We need a flat seal between a cast connector hood and the milled roof of a servo motor, good for IP65 and oily mist.

Measure from the middle of the four hood screws, which lie at ±23 mm across and ±34.5 mm along. The hood stands on a 6.6 mm foot round each screw, and these feet fix the gap at 1.25 mm. The openings in hood and roof reach ±37.5 mm along. They are ±22 mm wide out to ±25 mm from the middle, then narrow, within a straight slope, to ±16 mm or less from ±31.8 mm to the ends. The hood's rim ends at ±27 mm across and 41 mm toward the front.

The hood may be fitted with either end forward, and it is taken off whenever a cable is changed. The seal should stay with it. 12,000 a year.

With a fixed 1.25 mm gap, the thickness settles the squeeze. A 1.6 mm sheet is pressed by 0.35 mm, or 22%, and the hood's feet stop it from being crushed further.

NBR withstands oil mist. A flat ring can be cut from sheet on a steel-rule die, so it needs no mould.

The band is 3 mm wide and follows the openings. At both ends it steps in from 44 to 32 mm inside width, which takes it past the inner side of the screw feet. The screws therefore stay outside the sealed room and need no seals of their own.

The two openings are not quite alike at their ends. I make the gasket's ends alike, drawn round the wider one, so that it seals with the hood either way round. It is glued to the hood and comes off with it.

The part in CadQuery (millimetres):

```python
"""Hood gasket. z points up from the roof and y toward the motor's front; the middle of the four hood screws is at y = -47.
_S marks a distance toward the rear from y = 0."""

import cadquery as cq

GASKET_T = 1.6
GASKET_W = 3
ROOM_R = 2
HOOD_SCREWS_S = (12.5, 81.5)
GASKET_QUARTER = ((16, 9.5), (16, 15.2), (22, 22))  # of its inside: x, _S; both ends are alike, so the hood seals either way round


def rounded_outline(corners, radius):
    """A polygon through corners (x, y), all rounded with radius."""
    outline = cq.Wire.makePolygon([cq.Vector(x, y, 0) for x, y in corners], close=True)
    return outline.fillet2D(radius, outline.Vertices())


def both_sides(half):
    return [*half, *[(-x, y) for x, y in reversed(half)]]


def room_corners(points):
    """The room under the hood, seen from above, with y toward the shaft end."""
    return both_sides([(x, -s) for x, s in reversed(points)])


half = [*GASKET_QUARTER, *[(x, sum(HOOD_SCREWS_S) - s) for x, s in reversed(GASKET_QUARTER)]]
inside = cq.Workplane("XY").add(rounded_outline(room_corners(half), ROOM_R)).toPending()
outside = cq.Workplane("XY").add(inside.val()).toPending().offset2D(GASKET_W, "arc")

# bonded to the hood
gasket = outside.extrude(GASKET_T).cut(inside.extrude(GASKET_T))

result = gasket
```
